The terminal box of an outdoor brake drive needs a cover that fitters can take off on site. Positions are from the middle of the box's face.

- Box: aluminium, 96 × 86 mm outside, with four M5 threads 12 mm deep at (±42.5, ±37.5).
- Seal: a rubber sheet gasket 1.5 mm thick, to be squeezed by a fifth and no more, however hard the screws are tightened. It should stay with the cover.
- Rating plate: 64 × 54 mm, fixed on the outside by four grooved pins, 2 mm across, at (±28.5, ±23.5). The pins reach 3.4 mm deep.
- Sealed against dust and water jets.
- It gets knocked by tools and boots, and may stand out 35 mm at most.
- 1,500 a year.

Knocks call for more than sheet metal, so the lid is an A356 gravity die casting, 6 mm thick and drafted.

Its underside settles the squeeze. The gasket lies in a bed 1.2 mm deep, milled between four corner feet. The feet meet the box metal to metal under the screws, so the 1.5 mm sheet is pressed by 20% and no further. The sheet is glued into the bed and comes off with the lid.

A raised pad, 82 × 64 mm at its foot and 8 mm high, carries the rating plate. It is hollow beneath, which keeps its wall at about 6 mm, near that of the rim around it, which is 6 mm at the feet and 4.8 mm over the gasket's bed. The pin holes are 4.4 mm deep plus the drill's point, so about 1 mm of metal stays under them and no hole opens into the box.

In all the lid stands out 14 mm. M5 screws pass through 5.5 mm holes.

The part in FreeCAD (millimetres):

```python
"""Lid."""

import math

import FreeCAD as App
import Part
from FreeCAD import Vector

GASKET_GAP = 1.2
BOX_W = 96
BOX_L = 86
BOX_R = 5
LID_SCREWS = [(x * (BOX_W / 2 - 5.5), y * (BOX_L / 2 - 5.5)) for x, y in ((1, 1), (-1, 1), (-1, -1), (1, -1))]
LID_FOOT_W = 8.4
LID_T, LID_PAD_W, LID_PAD_L, LID_PAD_H, LID_PAD_WALL = 6, 82, 64, 8, 6
PLATE_PINS, PLATE_PIN_D, PLATE_PIN_DEPTH = [(x * 28.5, y * 23.5) for x, y in ((1, 1), (-1, 1), (-1, -1), (1, -1))], 2, 4.4


def rounded_rectangle(width, length, radius, z):
    """A wire centred on the Z axis, at height z."""
    x, y = width / 2, length / 2
    cx, cy = x - radius, y - radius
    up = Vector(0, 0, 1)
    return Part.Wire([
        Part.makeLine(Vector(x, -cy, z), Vector(x, cy, z)),
        Part.makeCircle(radius, Vector(cx, cy, z), up, 0, 90),
        Part.makeLine(Vector(cx, y, z), Vector(-cx, y, z)),
        Part.makeCircle(radius, Vector(-cx, cy, z), up, 90, 180),
        Part.makeLine(Vector(-x, cy, z), Vector(-x, -cy, z)),
        Part.makeCircle(radius, Vector(-cx, -cy, z), up, 180, 270),
        Part.makeLine(Vector(-cx, -y, z), Vector(cx, -y, z)),
        Part.makeCircle(radius, Vector(cx, -cy, z), up, 270, 360),
    ])


def tapered_block(width, length, radius, z, height, taper):
    """A rounded block that narrows upwards from z by the taper angle."""
    inset = height * math.tan(math.radians(taper))
    bottom = rounded_rectangle(width, length, radius, z)
    top = rounded_rectangle(width - 2 * inset, length - 2 * inset, radius - inset, z + height)
    return Part.makeLoft([bottom, top], True, True)


def edges_at(shape, z):
    """The edges whose centres are at height z."""
    return [e for e in shape.Edges if abs(e.CenterOfMass.z - z) < 0.01]


def drilled(diameter, depth):
    """A blind hole that goes down from z = 0 and ends in the drill's point."""
    point = 0.3 * diameter
    hole = Part.makeCylinder(diameter / 2, depth + 1, Vector(0, 0, -depth))
    return hole.fuse(Part.makeCone(0, diameter / 2, point, Vector(0, 0, -depth - point)))


def lid_casting():
    pad = tapered_block(LID_PAD_W, LID_PAD_L, 7, LID_T, LID_PAD_H, 5)
    pad = pad.makeFillet(3.5, edges_at(pad, LID_T + LID_PAD_H))

    base = tapered_block(BOX_W, BOX_L, BOX_R, -1, LID_T + 1, 2)
    casting = base.fuse(pad).removeSplitter()
    pad_foot = [
        e for e in edges_at(casting, LID_T)
        if abs(e.CenterOfMass.x) < LID_PAD_W / 2 + 0.1 and abs(e.CenterOfMass.y) < LID_PAD_L / 2 + 0.1
    ]
    casting = casting.makeFillet(1.5, pad_foot)

    cavity_h = LID_T + LID_PAD_H - LID_PAD_WALL + 1
    cavity = tapered_block(LID_PAD_W - 2 * LID_T, LID_PAD_L - 2 * LID_T, 6, -1, cavity_h, 5)
    cavity = cavity.makeFillet(2, edges_at(cavity, cavity_h - 1))
    return casting.cut(cavity)


def between_feet(play=0):
    """The lid's outline without its four feet, on which the screws clamp."""
    x, y = LID_SCREWS[0]
    fx = x - play - LID_FOOT_W / 2
    fy = y - play - LID_FOOT_W / 2
    bx, by = BOX_W / 2, BOX_L / 2
    points = [
        (bx, -fy), (bx, fy), (fx, fy), (fx, by), (-fx, by), (-fx, fy),
        (-bx, fy), (-bx, -fy), (-fx, -fy), (-fx, -by), (fx, -by), (fx, -fy), (bx, -fy),
    ]
    return Part.Face(Part.makePolygon([Vector(px, py, 0) for px, py in points]))


lid = lid_casting()
lid = lid.cut(Part.makeBox(2 * BOX_W, 2 * BOX_L, 2, Vector(-BOX_W, -BOX_L, -2)))
lid = lid.cut(between_feet().extrude(Vector(0, 0, GASKET_GAP)))  # the gasket's bed
for x, y in LID_SCREWS:
    lid = lid.cut(Part.makeCylinder(2.75, LID_T + 2, Vector(x, y, -1)))
for x, y in PLATE_PINS:
    lid = lid.cut(drilled(PLATE_PIN_D, PLATE_PIN_DEPTH).translated(Vector(x, y, LID_T + LID_PAD_H)))

result = lid.removeSplitter()
Part.show(result)
```
